The hands of a toy robot have bent fingers and a thumb that a child opens and shuts. The same thumb serves both hands. All positions are from the axis of its pin.

- The pin is 2 mm steel, fixed in the hand between two cheeks that are 15.66 mm apart at the pin.
- The palm's surface is 3.5 mm below the axis. A rest across it, 6.4 to 7.6 mm toward the fingertips, must stop the thumb when shut.
- The wall at the wrist end of the hand starts 4.6 mm behind the axis and ends level with the palm. It must stop the thumb when 40° open.
- The bent fingers begin 14 mm ahead of the axis; the thumb must stay clear of them.
- An O-ring, 2.5 mm inside with 1 mm cord, is available to hold any position.
- A child may pull the thumb along its pin with 20 N.
- 200,000 are needed a year, for indoor use.

A small lever with both stops in its outline needs no further parts. It is moulded in ABS, parted through the middle of its width, so that both sides draw.

The hub is 15.4 mm long and nearly fills the space between the cheeks, so a sideways pull goes into a cheek and does not tilt the thumb on its pin. The bore is 2.15 mm, free on the 2 mm pin. One end has a seat 0.6 mm deep for the O-ring. With the play that is left, the ring has about 0.86 mm of room and is squeezed by 0.14 mm. It stands clear of the pin and rubs on the cheek.

The thumb itself is 8 mm wide. It drops below the palm and hooks forward to 8.8 mm from the axis, short of the fingers. The pad of its tip lies 3.55 mm below the axis and lands on the rest. When it opens 40°, the corner on its back meets the edge of the wrist wall.

CAD program (CadQuery, mm):

```python
"""Thumb. About its pin, with x toward the back of the hand."""

import math
import cadquery as cq

PIN_DRAFT = 0.75
BORE_DRAFT = 0.55
THUMB_RING = (2.5, 1)
RING_SEAT = 0.6
FRICTION_GAP = 0.2
THUMB_W = 8
THUMB_ROOM = 15.6
THUMB_HUB = 6.4
THUMB = [(0, 2), (-5.6, 1.2), (-7.8, 0.3), (-8, -5.5), (-6, -8.8), (-3.55, -8.8), (-3.55, -6.2), (-4.8, -4.6), (-4.6, -2.2), (0, -1.5)]
SHAFT_D = 2
SHAFT_BORE = 2.15


def tan(degrees):
    return math.tan(math.radians(degrees))


def outline(points, z, inset=0):
    """A closed wire at height z, moved inward by inset. The points run counterclockwise."""
    corners = []
    for k in range(len(points)):
        before, here, after = (cq.Vector(*points[i % len(points)], z) for i in (k - 1, k, k + 1))
        a, b = (here - before).normalized(), (after - here).normalized()
        mitre = cq.Vector(0, 0, 1).cross(a + b) * (1 / (1 + a.dot(b)))
        corners.append(here + mitre * inset)
    return cq.Wire.makePolygon(corners, close=True)


def slab(points, half, bevel):
    """The outline on the parting, drawn both ways with draft."""
    levels = [(0, 0), (half - bevel[1], 0), (half, bevel[0])]
    levels = [(-z, more) for z, more in levels[:0:-1]] + levels
    wires = [outline(points, z, more + abs(z) * tan(PIN_DRAFT)) for z, more in levels]
    return cq.Workplane(obj=cq.Solid.makeLoft(wires, True))


def sleeve(half, d, bore):
    """A tube along z about the parting, with draft and a lead-in at both ends."""
    side = [(d / 2 - half * tan(BORE_DRAFT), half), (bore / 2 + 0.3, half), (bore / 2, half - 0.3)]
    profile = [(d / 2, 0), *side, *[(r, -z) for r, z in side[::-1]]]
    return cq.Workplane("XZ").polyline(profile).close().revolve(360, (0, 0, 0), (0, 1, 0))


hub_half = (THUMB_ROOM - FRICTION_GAP) / 2

# The recess that grips an O-ring, in the end of the hub
ring_seat = (
    cq.Workplane("XY", origin=(0, 0, -hub_half))
    .circle(THUMB_RING[0] / 2 + THUMB_RING[1])
    .extrude(RING_SEAT)
)

thumb = (
    slab(THUMB, THUMB_W / 2, bevel=(0.5, 0.8))
    .cut(cq.Workplane("XY").circle(SHAFT_D - 0.4).extrude(THUMB_W / 2, both=True))
    .union(sleeve(hub_half, THUMB_HUB, SHAFT_BORE))
    .cut(ring_seat)
)

result = thumb
```
